An electric lift raises a cleaning tool by pulling on a 6 mm pin, and this part joins that pin to an upright steel wall on the tool. With the pin's middle as datum, x along the pin, y away from the wall and z up, the wall's flat face lies at y −19, ends at z −1 on the sweeping head and at z −3 on the mop, and offers M4 threads at x 13 and x 25, both at z −11; the lift's fork is 14 mm wide, 12 mm deep about the pin, and has a 3.6 mm slot centred on x 0 that is open from below and ends at z 18. The pull is straight up, 300 N at most, near a wet floor, and a year's production takes 3,000.

The fork's slot sets the thickness: 3 mm steel enters the 3.6 mm gap with 0.3 mm on each side. One bend turns the same sheet into a flange on the wall, so the part is laser-cut from S235, folded once, tumbled and zinc plated.

The web carries a 6.2 mm pin hole and ends 9 mm above and beyond it, well inside the slot. The flange reaches to x 32 and has two 4.5 mm holes.

An upward pull 19 mm out from the wall presses the flange against the top of the wall's face and tries to lift the flange's lower edge. The flange's own upper edge stands above the wall and bears on nothing. On the mop, whose wall is the lower, the screws sit 8 mm below that top and share 300 × 19 / 8 = 713 N of tension; even one stainless M4 screw yields only near 3,900 N. The web's lower corner is cut off at a slant, where little load runs.

CAD program (FreeCAD, mm):

```python
"""Wall lug. For the head and the mop: screwed to an upright wall, LUG_REACH from the pin."""

import math
import FreeCAD as App
import Part
from FreeCAD import Vector

CLEAR = {3: 3.4, 4: 4.5, 5: 5.5, 6: 6.6}  # clearance holes of metric screws

PLATE = 3
PIN_HOLE = 6.2
HEAD_LIFT_Y = -153
HOOD_REAR = -172
LUG_REACH = HEAD_LIFT_Y - HOOD_REAR
LUG_SCREWS = [(13, -11), (25, -11)]  # (x, z) from the pin

y = PLATE / 2 - LUG_REACH

# Section of the bent sheet, with an inside radius of PLATE
t = PLATE / 2
bend = Vector(3 * t, y + 3 * t, -18)
diagonal = Vector(-math.sqrt(0.5), -math.sqrt(0.5), 0)
a = Vector(32, y - t, -18)
b = Vector(bend.x, y - t, -18)
c = Vector(-t, bend.y, -18)
d = Vector(-t, 9, -18)
e = Vector(t, 9, -18)
f = Vector(t, bend.y, -18)
g = Vector(bend.x, y + t, -18)
h = Vector(32, y + t, -18)
section = Part.Wire([
    Part.LineSegment(a, b).toShape(),
    Part.Arc(b, bend + diagonal * (2 * PLATE), c).toShape(),
    Part.LineSegment(c, d).toShape(),
    Part.LineSegment(d, e).toShape(),
    Part.LineSegment(e, f).toShape(),
    Part.Arc(f, bend + diagonal * PLATE, g).toShape(),
    Part.LineSegment(g, h).toShape(),
    Part.LineSegment(h, a).toShape(),
])
part = Part.Face(section).extrude(Vector(0, 0, 27))

# Side outline, in (y, z), with its two front corners rounded
corners = [(-LUG_REACH, -18), (-12, -18), (9, -7), (9, 9), (-LUG_REACH, 9)]
points = [Vector(-2, v, w) for v, w in corners]
side = Part.Face(Part.makePolygon(points + points[:1])).extrude(Vector(36, 0, 0))
front = [edge for edge in side.Edges if edge.BoundBox.YMin > 8.9 and edge.BoundBox.XLength > 30]
side = side.makeFillet(8, front)
part = part.common(side)

# Pin hole and screw holes
holes = [Part.makeCylinder(PIN_HOLE / 2, 9, Vector(-4.5, 0, 0), Vector(1, 0, 0))]
for x, z in LUG_SCREWS:
    holes.append(Part.makeCylinder(CLEAR[4] / 2, 9, Vector(x, y - 4.5, z), Vector(0, 1, 0)))
for hole in holes:
    part = part.cut(hole)

result = part.removeSplitter()
Part.show(result)
```
